Pupils handle this robot arm, so the plugs and leads on its upper arm need a lid that opens with a screwdriver. Origin: the shoulder's axis on the arm's front face, x toward the elbow.

- The arm's edge is a 22.5 mm radius at the shoulder, tapering to 16.5 mm at x = 126.
- Two bosses, 7 mm across, take 2.9 mm screws: at x = 28.5, 17.2 mm high, and at x = 97.5, 12.2 mm high.
- Four cable sockets stand from x = 36.6 to 56.6, 17 mm wide together and 10 mm high. Keep them down.
- Folded leads reach 16 mm height.
- Leads come in round the shoulder end, between 100° and 208° from x, as the arm swings. They go out at the far end on both sides of the boss, up to 11 mm from the middle on the −y side. There they cross a sill on the arm, 14.6 mm high, which stands from x = 100.4 to 104.6 and from y = −4.9 to −10.6.
- The forearm's tail sweeps a 19.5 mm radius about x = 126.
- 30 a year, used indoors.

With leads up to 16 mm high, the roof's inside is set at 16.6 mm. The lid is a PLA shell with 1.6 mm walls and a 2 mm roof, 4 mm over the shoulder. It starts on the arm's edge and leans inward. It is printed face up with the hollow supported, so the visible face is clean.

The forearm's tail comes back to x = 106.5, so the cover ends at 105. The face is 20.6 mm high over the shoulder and steps down 2 mm beyond it. A panel 0.8 mm deep lies in the lower part.

An opening 5.8 mm high runs round the shoulder end from 100° to 208°, so the leads can follow the swing. Two notches at the far end let them out, and the one on the −y side clears the sill by 0.4 mm a side.

Each screw pad has a 1 mm deep socket that finds its boss. The far socket is drawn out by 1 mm, so an error in length doesn't stop the lid from seating. A rib under the roof ends 0.2 mm above the sockets and keeps them in place.

CAD program (CadQuery, mm):

```python
"""Arm cover."""

from math import asin, cos, radians, sin
import cadquery as cq

ARM_L = 126
CLEAR_3 = 3.4
HEAD_3 = 6.4
PRINT_PLAY = 0.2  # a side, between two prints
ARM_R0 = 22.5
ARM_R1 = 16.5
RIB_W = 1.6
COVER_L, COVER_H, COVER_WALL, COVER_ROOF = 105, 20.6, 1.6, 2
COVER_TOP_R, COVER_WAIST_W, COVER_END_W = 16.5, 27, 23  # across its face
COVER_CORNER, COVER_BLEND = 5, 1.2
STEP_X, STEP_L, STEP_H = 31.5, 3.5, 2
PANEL_X0, PANEL_X1, PANEL_W, PANEL_DEPTH = 36, 91, 15, 0.8
COVER_SCREW_X, COVER_SUNK_X, COVER_SUNK = 28.5, 97.5, 3
COVER_BOSS_D, COVER_PAD_D, COVER_SPIGOT, COVER_PAD, COVER_SLOT = 7, 9.8, 1, 3.4, 1
EXIT_ANGLES, EXIT_H = (100, 208), 5.8  # where the leads come in, round the shoulder end
ENTRY_X, ENTRY_Y, ENTRY_FAR_Y = 99, 4.5, 11  # they go out through a notch each side of the far boss
JACK_T = 4
JACK_W = 10
JACK_L = 20
JACK_X = 36.6
LANES = [(1.5 - k) * (JACK_T + PRINT_PLAY) for k in range(4)]  # grip, roll, elbow, pitch
CRADLE_W = len(LANES) * (JACK_T + PRINT_PLAY) + PRINT_PLAY
COVER_SEATS = [(COVER_SCREW_X, COVER_H), (COVER_SUNK_X, COVER_H - STEP_H - COVER_SUNK)]  # under the screw heads
ARM_TAPER = asin((ARM_R0 - ARM_R1) / ARM_L)


def polar(r, angle):
    return r * cos(radians(angle)), r * sin(radians(angle))


def arm_half(x):
    """Half the upper arm's width, x from the shoulder."""
    return (ARM_R0 - x * sin(ARM_TAPER)) / cos(ARM_TAPER)


def oval(plane, d, stretch):
    """A circle, drawn out along x."""
    return plane.slot2D(stretch + d, d) if stretch else plane.circle(d / 2)


def cover_section(z, inset=0):
    """The cover's outline at height z: it leans in from the arm's edge to the face."""
    lean = z / COVER_H
    r, waist, end = (
        low + (high - low) * lean - inset
        for low, high in (
            (ARM_R0, COVER_TOP_R),
            (arm_half(STEP_X), COVER_WAIST_W / 2),
            (arm_half(COVER_L), COVER_END_W / 2),
        )
    )
    outline = (
        cq.Workplane("XY", origin=(0, 0, z))
        .moveTo(0, -r)
        .lineTo(STEP_X, -waist)
        .lineTo(COVER_L - inset, -end)
        .lineTo(COVER_L - inset, end)
        .lineTo(STEP_X, waist)
        .lineTo(0, r)
        .threePointArc((-r, 0), (0, -r))
        .close()
    )
    return outline.val().fillet2D(COVER_CORNER - inset, outline.vertices(">X").vals())


face = COVER_H - STEP_H
cover = cq.Workplane(obj=cq.Solid.makeLoft([cover_section(0), cover_section(COVER_H)], True))

# the step in the face
step = (
    cq.Workplane("XZ")
    .polyline([
        (STEP_X, COVER_H),
        (STEP_X + STEP_L, face),
        (COVER_L + 1, face),
        (COVER_L + 1, COVER_H + 1),
        (STEP_X, COVER_H + 1),
    ])
    .close()
    .extrude(ARM_R0, both=True)
)
cover = cover.cut(step)
cover = (
    cover.edges()
    .filter(
        lambda e: e.BoundingBox().zmin > face - 0.1
        and (abs(e.Center().y) > 1 or not 0 < e.Center().x < PANEL_X1)
    )
    .fillet(COVER_BLEND)
)

hollow = cq.Solid.makeLoft(
    [cover_section(-1, COVER_WALL), cover_section(face - COVER_ROOF, COVER_WALL)], True
)
cover = cover.cut(cq.Workplane(obj=hollow))

# name panel
panel = (
    cq.Workplane("XY", origin=((PANEL_X0 + PANEL_X1) / 2, 0, face))
    .rect(PANEL_X1 - PANEL_X0, PANEL_W)
    .extrude(-PANEL_DEPTH)
    .edges("|Z")
    .fillet(1)
)
cover = cover.cut(panel)

exits = (
    cq.Workplane("XY")
    .polyline([(0, 0)] + [polar(3 * ARM_R0, angle) for angle in EXIT_ANGLES])
    .close()
    .extrude(EXIT_H)
)
cover = cover.cut(exits)
# jambs
cover = (
    cover.edges()
    .filter(lambda e: e.BoundingBox().zlen > EXIT_H / 2 and e.BoundingBox().zmax < EXIT_H + 0.1)
    .fillet(COVER_WALL / 3)
)

for y, width in ((ENTRY_Y, ARM_R1), (-ENTRY_FAR_Y, ENTRY_FAR_Y - ENTRY_Y)):
    cover = cover.cut(
        cq.Workplane("XY", origin=(ENTRY_X, y, 0))
        .box(2 * COVER_CORNER, width, face - COVER_ROOF, centered=False)
    )

# holds the sockets down
cover = cover.union(
    cq.Workplane("XY", origin=(JACK_X + JACK_L / 2, 0, JACK_W + PRINT_PLAY))
    .box(RIB_W, CRADLE_W, face - COVER_ROOF - JACK_W - PRINT_PLAY, centered=(True, True, False))
)

# each screw's pad has a socket that finds its boss on the arm, the far one a slot
socket = COVER_BOSS_D + 2 * PRINT_PLAY
for (x, seat), slot in zip(COVER_SEATS, (0, COVER_SLOT)):
    foot = seat - COVER_PAD - COVER_SPIGOT
    base = cq.Workplane("XY", origin=(x, 0, foot))
    cover = (
        cover.union(oval(base, COVER_PAD_D, slot).extrude(face - COVER_ROOF / 2 - foot))
        .cut(oval(cq.Workplane("XY", origin=(x, 0, foot)), socket, slot).extrude(COVER_SPIGOT))
        .cut(cq.Workplane("XY", origin=(x, 0, foot)).circle(CLEAR_3 / 2).extrude(COVER_H))
        .cut(cq.Workplane("XY", origin=(x, 0, seat)).circle(HEAD_3 / 2).extrude(COVER_H))
    )

result = cover
```
